When the power fails, someone in gloves cranks a roof-mounted fire monitor by this wheel, two turns for each degree. First they push it 9 mm toward the gear housing and hold it there against a 36 N spring. The wheel sits on a 12 mm shaft with a 4 x 4 x 20 key: from the shoulder the seat is 31.5 mm long, then an M8 thread takes a 30 mm washer and a cap. The housing's boss ends 9 mm behind that shoulder. A turning grip is fixed by a shoulder screw with 11 mm of M6 thread. Cranking takes up to 2.5 N·m. Two are fitted to each monitor, 300 a year.

Many turns call for a crank, and holding the wheel in calls for something broad to push on. A 160 mm wheel gives both. With the grip at 70 mm, 2.5 N·m takes 36 N at the hand.

It is sand cast flat in A356, parted at the middle of the rim. The rim is 18 mm wide and 16 thick, with rounded edges, and thick enough for the whole M6 thread. One flat bar, 38 mm wide, crosses the middle and leaves two large windows; it draws easily from the sand and passes the push straight to the hub.

The hub is 32 mm long, 0.5 more than the shaft's seat, so the washer clamps the hub and not the shaft's end. It is faced, reamed to 12 mm and broached for the key. Tumbling takes off any edge that could catch a glove.

The model, in build123d:

```python
"""Handwheel. The shaft's shoulder is at z = 165, and z runs along the shaft, away from the gear housing."""

import math
from collections import namedtuple
from functools import cache
from build123d import *

X = Vector(1, 0, 0)
Z = Vector(0, 0, 1)
PITCH = {2.5: 0.45, 3: 0.5, 4: 0.7, 5: 0.8, 6: 1, 8: 1.25, 10: 1.5, 12: 1.75, 16: 2}
DRAFT = 1.5  # of the sand castings
EASE = 0.5  # lead-in chamfers
Holes = namedtuple("Holes", "points along d depth kind thread pitch head sink", defaults=("clear", 0, 0, 0, 0))
Keyway = namedtuple("Keyway", "width height length middle turns", defaults=[(0,)])


def tapped(points, along, size, thread, through=False, pitch=None):
    """Tapped holes; blind ones are drilled three pitches deeper than the thread."""
    pitch = pitch or PITCH[size]
    return Holes(points, along, size, thread + (0 if through else 3 * pitch), "tapped through" if through else "tapped", thread, pitch)


HAND_HUB = (165, 197)
HAND_SEAT = 12
HAND_KEY = Keyway(4, 4, 20, sum(HAND_HUB) / 2)  # DIN 6885
HANDWHEEL_R = 80
RIM_W = 18
RIM_T = 16
SPOKE_W = 38
GRIP_AT = 70
HANDWHEEL_HOLES = [Holes([Vector(0, 0, HAND_HUB[1])], -Z, HAND_SEAT, HAND_HUB[1] - HAND_HUB[0], "reamed through"), tapped([Vector(GRIP_AT, 0, HAND_HUB[1])], -Z, 6, RIM_T, through=True)]


def spin(section, plane=Plane.XY, mode=Mode.ADD):
    """Revolves a section of (r, z) about the plane's z."""
    with BuildSketch(Plane(plane.origin, plane.x_dir, -plane.y_dir)) as sketch:
        Polygon(*section, align=None)
    revolve(sketch.sketch, Axis(plane.origin, plane.z_dir), mode=mode)


def tap_drill(holes):
    return round(holes.d - holes.pitch + 0.001, 1) if holes.d > 2.5 else holes.d - holes.pitch


def hole_section(h):
    r, tip = h.d / 2, math.tan(math.radians(20))
    if h.kind == "seat":
        return [(r + EASE, 0), (r, EASE), (r, h.depth), (0, h.depth)]
    if h.kind == "seal":
        return [(h.head / 2, 0), (r, h.sink), (r, h.depth), (0, h.depth)]
    if h.kind == "tapped":
        core = tap_drill(h) / 2
        return [(r, 0), (r, h.thread), (core, h.thread), (core, h.depth), (0, h.depth + core * tip)]
    if h.kind == "reamed":
        return [(r, 0), (r, h.depth), (r - 0.1, h.depth), (r - 0.1, h.depth + 1), (0, h.depth + 1 + (r - 0.1) * tip)]
    if h.kind == "reamed flat":
        return [(r, 0), (r, h.depth - EASE), (r - 0.25, h.depth - EASE), (r - 0.25, h.depth), (0, h.depth)]
    mouth = [(h.head / 2, 0), (h.head / 2, h.sink), (r, h.sink)] if h.head else [(r, 0)]
    return mouth + [(r, h.depth), (0, h.depth)]


def bore(*sets):
    """Takes the holes out of the piece."""
    for h in sets:
        face = Face(Wire.make_polygon([(r, 0, z) for r, z in [(0, 0)] + hole_section(h)]))
        tool = Solid.revolve(face, 360, Axis.Z)
        add([tool.moved(Plane(p, z_dir=h.along).location) for p in h.points], mode=Mode.SUBTRACT)


def trim(point, out, pull, half, stock=0.0):
    """Cuts off what stands beyond a face. With stock, the cast allowance stays: a roof whose ridge is the parting through the point."""
    fall = half * math.tan(math.radians(DRAFT)) if stock else 0
    ridge = [(0, stock + fall)] if stock else []
    with BuildSketch(Plane(point, pull, pull.cross(out))) as sketch:
        Polygon((-half, stock), *ridge, (half, stock), (half, 14), (-half, 14), align=None)
    extrude(sketch.sketch, half, both=True, mode=Mode.SUBTRACT)


def key_floor(key, d):
    return d / 2 - {4: 2.5, 5: 3, 8: 4}[key.width]


def key_top(key, d):
    return key_floor(key, d) + key.height + 0.3


def key_slot(key, d, z0, z1, plane=Plane.XY):
    """The broached slots for parallel keys in a hub."""
    with BuildSketch(plane.offset(z0)) as sketch, PolarLocations(0, len(key.turns)):
        Rectangle(key_top(key, d), key.width, align=(Align.MIN, Align.CENTER))
    extrude(sketch.sketch, z1 - z0, mode=Mode.SUBTRACT)


@cache
def handwheel_casting():
    """Parted at the middle of its rim."""
    middle, inner = HAND_HUB[1] - RIM_T / 2, HANDWHEEL_R - RIM_W
    with BuildPart() as wheel:
        with BuildSketch(Plane.XZ) as rim:
            Polygon((inner, middle), (inner + 1, middle - RIM_T / 2), (HANDWHEEL_R - 1, middle - RIM_T / 2), (HANDWHEEL_R, middle),
                    (HANDWHEEL_R - 1, middle + RIM_T / 2), (inner + 1, middle + RIM_T / 2), align=None)
            fillet([v for v in rim.vertices() if abs(v.Y - middle) > 1], 3.5)
        revolve(axis=Axis.Z)
        with BuildSketch(mode=Mode.PRIVATE) as windows:
            Circle(inner + 3)
            Rectangle(2 * HANDWHEEL_R, SPOKE_W, mode=Mode.SUBTRACT)
            fillet(windows.vertices(), 13)
        with BuildSketch(Plane.XY.offset(middle)):
            Circle(inner + 8)
            add(windows.sketch, mode=Mode.SUBTRACT)
        extrude(amount=4.5, both=True, taper=15)
        spin([(0, HAND_HUB[0] - 2), (14, HAND_HUB[0] - 2), (18, middle), (16.5, HAND_HUB[1] + 2), (0, HAND_HUB[1] + 2)])
    return wheel.part


with BuildPart() as wheel:
    add(handwheel_casting())
    trim(Vector(0, 0, HAND_HUB[0]), -Z, X, 25)
    trim(Vector(0, 0, HAND_HUB[1]), Z, X, 25)
    bore(*HANDWHEEL_HOLES)
    key_slot(HAND_KEY, HAND_SEAT, *HAND_HUB)

result = wheel.part
```
